Rear enclosure for a generator controller's electronics; 3,000 a year, indoors, 60 °C air, 4 W inside. Positions in mm from centre, seen from behind; depths from the door's outer face.
- Passes a 190 x 93 door cut-out. Its front edge enters the front housing; a circuit board there ends 1.4 ahead of the door.
- Encloses the main circuit board, 183 x 87, centred, its rear face at depth 19.2.
- Rests on four M3 threaded pillars ending at depth 34.2: (±69, 0), (−12.5, 35.5), (22, −33.5).
- Plugs withdraw rearwards. Upper, y 28 to 46: x −83 to −19, −6 to 17, 61 to 84. Lower, y −27 to −42: x −73 to −20, 2 to 15, 29 to 47, 54 to 82.
- The last two carry 480 V; keep metal 5 from their 3.8 wide screw heads, at x 33 to 43 and 57 to 78.
- If metal, earthed by an M4 screw, 4 high with washer, between lower plugs, fitted before mounting.
- Finger-safe with plugs in; under 0.3 kg.

Steel carries the 4 W away and can be earthed, and a folded box needs no dedicated tool. I take 1 mm DC01, laser-cut, bent, welded at the seams and powder coated. It weighs about 230 g; 1.5 mm sheet would break the 0.3 kg limit.

The box is 188 x 91 mm, 1 mm clear of the cut-out on each side. At 36 mm deep, its edge reaches 0.8 mm ahead of the door's face and stays 0.6 mm off the board there.

Notches run through the bends and 8.5 mm down the long walls, because the upper plugs reach past the wall. The two 480 V plugs share one notch: 5 mm of air to each screw would leave almost no steel between them.

The earth screw would foul the door on a plain wall. A 20 mm wide tab, bent from the back, stands 4 mm inside the lower wall, so the 4 mm stack ends flush. The lower wall is bent in two pieces beside it and welded below. The tab's 5.4 mm hole takes an M4 clinch nut for the screw. The tab must be masked before coating, because powder there would insulate the earth connection.

The part in FreeCAD (millimetres):

```python
"""Cover, seen from behind: x right, y up, z rearward from the back's inner face, which is at depth 34.2."""

import FreeCAD as App
import Part
from FreeCAD import Vector

COVER_W, COVER_H, COVER_D, SHEET, BEND_R, SEAM = 188, 91, 36, 1, 1, 0.2  # the weld beads in its corners are left off
COVER_SCREWS, COVER_HOLE = [(-69, 0), (69, 0), (-12.5, 35.5), (22, -33.5)], 3.6
EARTH_X = -9
EARTH_DEPTH = 7.5
EARTH_HOLE = 5.4
TAB_W, TAB_DEPTH, TAB_INSET, TAB_WINDOW, TAB_GAP = 20, 14, 4, 13, 2  # the earth tab stands inside the lower wall, so its screw passes the door
NOTCH_DEPTH = 8.5  # in the long walls
NOTCHES = [*[(a, b, 27) for a, b in ((-87.5, -17.5), (-7.5, 19.5), (59.5, 87.5))],
           *[(a, b, -26) for a, b in ((-74.5, -19), (1, 16), (26, 85))]]


def earth_point():
    """On the outside of the earth tab, facing down, in the cover's coordinates."""
    return App.Placement(Vector(EARTH_X, TAB_INSET - COVER_H / 2, SHEET - EARTH_DEPTH),
                         App.Rotation(Vector(1, 0, 0), 90))


def bend(flat, length, angle):
    """A bend down from the back, at a distance from the origin, turned about z from +x."""
    section = Part.makePlane(SHEET, length, Vector(flat + BEND_R, -length / 2, -BEND_R))
    solid = section.revolve(Vector(flat, 0, -BEND_R), Vector(0, -1, 0), 90)
    return solid.rotated(Vector(0, 0, 0), Vector(0, 0, 1), angle)


flat_w, flat_h, straight = COVER_W - 2 * (SHEET + BEND_R), COVER_H - 2 * (SHEET + BEND_R), COVER_D - SHEET - BEND_R

# back and bends
back = Part.makeBox(flat_w, flat_h, SHEET, Vector(-flat_w / 2, -flat_h / 2, 0))
parts = [bend(flat_w / 2, flat_h, 0), bend(flat_w / 2, flat_h, 180),
         bend(flat_h / 2, flat_w, 90), bend(flat_h / 2, flat_w, -90)]

# the short walls lap the ends of the long ones
long_w = COVER_W - 2 * (SHEET + SEAM)
for y in (-COVER_H / 2, COVER_H / 2 - SHEET):
    parts.append(Part.makeBox(long_w, SHEET, straight, Vector(-long_w / 2, y, SHEET - COVER_D)))
for x in (-COVER_W / 2, COVER_W / 2 - SHEET):
    parts.append(Part.makeBox(SHEET, COVER_H, straight, Vector(x, -COVER_H / 2, SHEET - COVER_D)))
cover = back.multiFuse(parts).removeSplitter()

cuts = []
for left, right, edge in NOTCHES:
    y = edge if edge > 0 else edge - COVER_H / 2
    cuts.append(Part.makeBox(right - left, COVER_H / 2, NOTCH_DEPTH, Vector(left, y, SHEET - NOTCH_DEPTH)))
for x, y in COVER_SCREWS:
    cuts.append(Part.makeCylinder(COVER_HOLE / 2, NOTCH_DEPTH, Vector(x, y, SHEET - NOTCH_DEPTH)))

# earth tab, bent from the back; the lower wall is bent on each side of it, and its joint is welded like the corners
window_w, window_h = TAB_W + 2 * TAB_GAP, 2 * (TAB_INSET + SHEET + BEND_R)
cuts.append(Part.makeBox(window_w, window_h, TAB_WINDOW,
                         Vector(EARTH_X - window_w / 2, -COVER_H / 2 - window_h / 2, SHEET - TAB_WINDOW)))
cuts.append(Part.makeBox(2 * SEAM, 3 * SHEET, COVER_D,
                         Vector(EARTH_X - SEAM, -COVER_H / 2 - 1.5 * SHEET, SHEET - COVER_D)))
for tool in cuts:
    cover = cover.cut(tool)

tab_bend = bend(flat_h / 2 - TAB_INSET, TAB_W, -90).translated(Vector(EARTH_X, 0, 0))
tab = Part.makeBox(TAB_W, SHEET, TAB_DEPTH - SHEET - BEND_R,
                   Vector(EARTH_X - TAB_W / 2, TAB_INSET - COVER_H / 2, SHEET - TAB_DEPTH))
cover = cover.multiFuse([tab_bend, tab]).removeSplitter()

earth_hole = Part.makeCylinder(EARTH_HOLE / 2, SHEET, Vector(0, 0, -SHEET))
cover = cover.cut(earth_hole.transformed(earth_point().toMatrix()))

result = cover.removeSplitter()
Part.show(result)
```
